- Number: 300 a year, two for each floor track.
- The piece backs up an upright steel stop plate that catches a runaway robot carriage.
- Datum: the plate's back face, where it meets the top of the track's beam.
- The plate is 30 mm thick and 150 mm high. It overlaps the beam by only 42 mm at each end.
- The damper pushes 110 mm above the beam. It takes up to 1.2 kJ in 38 mm, so 32 kN on average; allow twice that at the peak.
- Behind the plate, the beam's top is free for 640 mm.
- A cover sheet passes 152 mm above the beam, just beside this spot.
- Painted steelwork, indoors.

Alone, the stop plate would fail at its foot: 32 kN × 110 mm on a section 42 × 30 mm gives 560 MPa. A triangular web behind it turns that bending into a long, shallow couple along the beam.

It is laser cut from 20 mm S235 and welded to plate and beam. The foot is 260 mm long, so the same moment makes 3.5 kN·m / 225,000 mm³ = 16 MPa, and about 31 MPa at the peak.

The upright edge is 148 mm high, which backs the plate well above the damper's line and stays under the cover. The sloping edge ends in blunt noses, 30 mm wide at the top and 20 mm high at the tail, so that the seams don't run out on a knife edge.

The model, in FreeCAD:

```python
"""Stop gusset. x = 0 is the stop plate's back face; y is the height above the floor, so the brief's datum lies at y = 140."""

import FreeCAD as App
import Part
from FreeCAD import Vector

BEAM_TOP = 140
THICK = 20
corners = [(0, BEAM_TOP), (0, 288), (-30, 288), (-260, BEAM_TOP + 20), (-260, BEAM_TOP)]

outline = Part.makePolygon([Vector(x, y, 0) for x, y in corners + corners[:1]])
result = Part.Face(outline).extrude(Vector(0, 0, THICK))
Part.show(result)
```
